Design the floor that carries tank, pump drive, batteries and power pack on a field sprayer. x runs from the frame's middle, y toward the tractor, in mm.

It lies on four cross bearers, 50 wide, centred at y 355, 640, 885 and 1025, between side members with inner faces at x ±415. The tank's two feet (x ±150 to ±395, y 550 to 970) bring 2.2 kN. Their edges are rounded, and they bear on flats from x ±212 to ±335, y 602 to 918.

These pass through:
- tank outlets, 58 across, at (±270, 760)
- pump hoses, 32 and 20, at (∓45, 790)
- grommets for 32 holes at (270, 410) and (−128, 573)

M8 bolts:
- x −305 and 230, y 538 and 982
- x ±115, y 955 and 985
- x ±92, y 690
- x −368 and −248, y 400 and 477

M10 bolts: x 21, y 400 and 450.

Expect spilt herbicide and mud. 40 a year.

Everything on this floor needs a hole in the right place, and nothing needs a bend. A flat laser-cut sheet of S235 does it, welded to the bearers and powder coated.

It is 824 × 710 mm, which leaves 3 mm to each side member. At the back it stops 10 mm short of the last bearer's edge, so there is a ledge to weld on.

The thickness follows from the widest gap between bearers that the tank's feet cover whole, 195 mm. On their flats the feet press with 2,200 N ÷ (2 × 123 × 316 mm²) = 0.028 MPa. A strip across that gap sees about 50 MPa at 4 mm. The tank outlet's 70 mm hole lies at mid-span and leaves 53 of the strip's 123 mm. If these carried all, they would see 50 × 123 ÷ 53 = 116 MPa. S235 yields at 235 MPa, so jolts to twice the weight are covered.

The tank outlets get 70 mm holes and the pump hoses 44 mm, so they pass with room to spare. Bolt holes are 9 and 11 mm. All openings fall between the bearers, so nuts can be reached from below. The corners have a 10 mm radius.

The model, in FreeCAD:

```python
"""Deck."""

import FreeCAD as App
import Part
from FreeCAD import Vector

CLEAR = {3: 3.4, 4: 4.5, 5: 5.5, 6: 6.6, 8: 9, 10: 11, 12: 13.5}
DECK_Y = (330, 1040)
DECK_W = 824
DECK_T = 4
TANK_Y = 760
TANK_D = 420
STRAP_X = (-305, 230)
GROOVE_DEPTH = 16
STRAP_T = 4
STRAP_BOLT = 22
STRAP_Y = TANK_D / 2 - GROOVE_DEPTH + 1.5 * STRAP_T
SUMP_X = 270
PUMP_PORTS = [(-45, 790), (45, 790)]
DRIVE_SCREWS = [(x, y) for x in (-115, 115) for y in (955, 985)]
BATTERY_BOLTS = (92, 690)
PACK_AT = (21, 425)
PACK_SCREWS = 50
WASH_AT = (-308, 422)
WASH_SCREWS = [(x, y) for x in (-60, 60) for y in (-22, 55)]
DECK_GROMMET = 32
DECK_WAYS = [(-SUMP_X, TANK_Y, 70), (SUMP_X, TANK_Y, 70), *[(x, y, 44) for x, y in PUMP_PORTS], (270, 410, DECK_GROMMET), (-128, 573, DECK_GROMMET)]


def holes(diameter, spots):
    return [Part.makeCylinder(diameter / 2, DECK_T + 2, Vector(x, y, -1)) for x, y in spots]


def pair(distance):
    return (-distance / 2, distance / 2)


deck = Part.makeBox(DECK_W, DECK_Y[1] - DECK_Y[0], DECK_T, Vector(-DECK_W / 2, DECK_Y[0], 0))
corners = [e for e in deck.Edges if abs(e.CenterOfMass.z - DECK_T / 2) < 1e-6]
deck = deck.makeFillet(10, corners)

cutters = []
for x, y, diameter in DECK_WAYS:
    cutters += holes(diameter, [(x, y)])
cutters += holes(CLEAR[8], [(x, TANK_Y + y) for x in STRAP_X for y in pair(2 * (STRAP_Y + STRAP_BOLT))])
cutters += holes(CLEAR[8], DRIVE_SCREWS + [(x, BATTERY_BOLTS[1]) for x in pair(2 * BATTERY_BOLTS[0])])
cutters += holes(CLEAR[8], [(WASH_AT[0] + x, WASH_AT[1] + y) for x, y in WASH_SCREWS])
cutters += holes(CLEAR[10], [(PACK_AT[0], PACK_AT[1] + y) for y in pair(PACK_SCREWS)])

result = deck.cut(cutters)
Part.show(result)
```
